Each side of a toy robot's pelvis needs a bearing for the shaft that carries the legs. The same part also anchors a link in the leg and ends the leg's swing. Datum: hip axis; x back, y up, z outward from the robot's middle.

**Neighbours**
- A 5 mm steel shaft runs through both sides of the pelvis.
- The pelvis wall lies from z 12.5 to 14. Its window runs from x -12 to 4.4. Two shells close on it at x -5.5, where it is 10 mm high, and its edges narrow from there by 3°.
- The thigh's face is at z 14.3. It has a curved slot, 4.5 mm wide, at 8.8 mm from the axis, whose ends must meet a stop.
- The link turns on a 2 mm steel pin at (-8.8, 0), from z 16.7 to 22.7.

**Loads**
- A 60 N pull on one leg, at z 20, puts 78 N on the nearer plate.
- The link pulls with 9 N.

Quantity: 200,000 a year.

The shaft, the stop and the link's pin must stay in line with each other, so one acetal moulding carries all three. Acetal also suits the steel shaft as a bearing.

The plate fills the pelvis window, its edges leaning as the window's do, so the two shells hold it without a screw. A flange, 1.4 mm larger all round, keeps it from coming out. The plate's outer face, at z 14.1, clears the thigh by 0.2 mm.

A 7.6 mm sleeve reaches in to the robot's middle, where it meets the other plate's. The bore is close to the shaft only over the outer 2.95 mm and eases off inward. There the pull gives 78 N / (5 × 2.95 mm²) = 5.3 MPa.

A 4.2 mm boss passes into the thigh's slot and is the stop. The link's pin is pressed into it, 5.85 mm deep.

The outline is the same above and below the axis, so one mould serves both hips.

The model, in CadQuery:

```python
"""Hip plate."""

import math
import cadquery as cq

WALL = 1.5
DRAFT = 0.7
SHUT_OFF = 3  # the lean of an opening's edges, where the halves of its mould close on each other
PIN_GRIP = 0.02  # interference of a 2 mm pin
HIP = (5.5, 129)
HIP_SHAFT = (5, 68.6)
CRANK = 8.8
LINK_AT = 19.7
LINK_EYE = (5, 6)
PIN_D = 2
HIP_PLATE, HIP_PLATE_AT, HIP_STOP_D, HIP_SLEEVE_D = (-CRANK - 3.2, 4.4, 4.4), 12.35, 4.2, 7.6  # the plate's front, rear and half height
SLOPE, LEAN = math.tan(math.radians(DRAFT)), math.tan(math.radians(SHUT_OFF))


def turned(profile, at=(0, 0)):
    """A profile of (radius, z) revolved about z."""
    return cq.Workplane("XZ", origin=(*at, 0)).polyline(profile).close().revolve(360, (0, 0, 0), (0, 1, 0))


def stem_hole(at, tip, d, deep):
    """It has a lead-in, narrows by the draft, and grips straight over its last 2.8."""
    r, drafted = (d - PIN_GRIP) / 2, deep - 2.8
    mouth = [(r + drafted * SLOPE, tip - 0.3), (r, tip - drafted)]
    return turned([(0, tip + 1), (r + 0.35, tip + 1), (r + 0.35, tip), *mouth, (r, tip - deep), (0, tip - deep)], at)


def hip_plate_half(x):
    """Its half height: it is widest at the torso's seam, and its edges lean as those of its window do."""
    _, rear, half = HIP_PLATE
    return half + (rear + HIP[0] - abs(x + HIP[0])) * LEAN


def hip_plate_outline(grow=0.0, inset=0.0):
    front, rear, half = HIP_PLATE
    out = grow - inset
    lower = [(front - out, -hip_plate_half(front) - out), (-HIP[0], -hip_plate_half(-HIP[0]) - out), (rear + out, -half - out)]
    corners = lower + [(x, -y) for x, y in reversed(lower)]
    return (
        cq.Sketch()
        .polygon(corners + corners[:1])
        .vertices("<X").fillet(0.8 - inset)
        .reset()
        .vertices(">X").fillet(half + out - 0.2)
        .reset()
    )


def slab(grow, height):
    """The outline at z = 0, narrowing by the draft toward height."""
    end = hip_plate_outline(grow, abs(height) * SLOPE).moved(cq.Location((0, 0, height)))
    return cq.Workplane("XY").placeSketch(hip_plate_outline(grow), end).loft(ruled=True)


def make_hip_plate():
    """It goes onto the hip shaft with its leg, and then into the side of the pelvis; the two plates' sleeves meet in the middle.
    Its boss carries the link's upper pin through the thigh's slot. Here z = 0 is the flange's outer face, 12.35 out from the robot's middle."""
    tip, r = LINK_AT - LINK_EYE[1] / 2 - 0.2 - HIP_PLATE_AT, (HIP_SHAFT[0] + 0.06) / 2
    sleeve_end, sleeve_r, stop_r = 0.05 - HIP_PLATE_AT, HIP_SLEEVE_D / 2, HIP_STOP_D / 2

    sleeve = turned([(0, sleeve_end), (sleeve_r, sleeve_end), (sleeve_r + (-1 - sleeve_end) * SLOPE, -1), (0, -1)])
    boss = cq.Workplane("XY", origin=(-CRANK, 0, WALL)).circle(stop_r).extrude(tip - WALL)
    stop = turned([(0, -2.8), (stop_r - 1.8 * SLOPE, -2.8), (stop_r, -1), (0, -1)], (-CRANK, 0))
    bore = turned([(0, -HIP_PLATE_AT), (r + 0.5, -HIP_PLATE_AT), (r + 0.2, 0.5 - HIP_PLATE_AT), (r + 0.1, -2), (r, -1.2), (r, 2), (0, 2)])

    return (
        slab(1.4, -1.7)
        .union(slab(0, WALL + 0.25))
        .union(sleeve)
        .union(boss)
        .union(stop)
        .cut(bore)
        .cut(stem_hole((-CRANK, 0), tip, PIN_D, tip + 1.7))
    )


result = make_hip_plate()
```
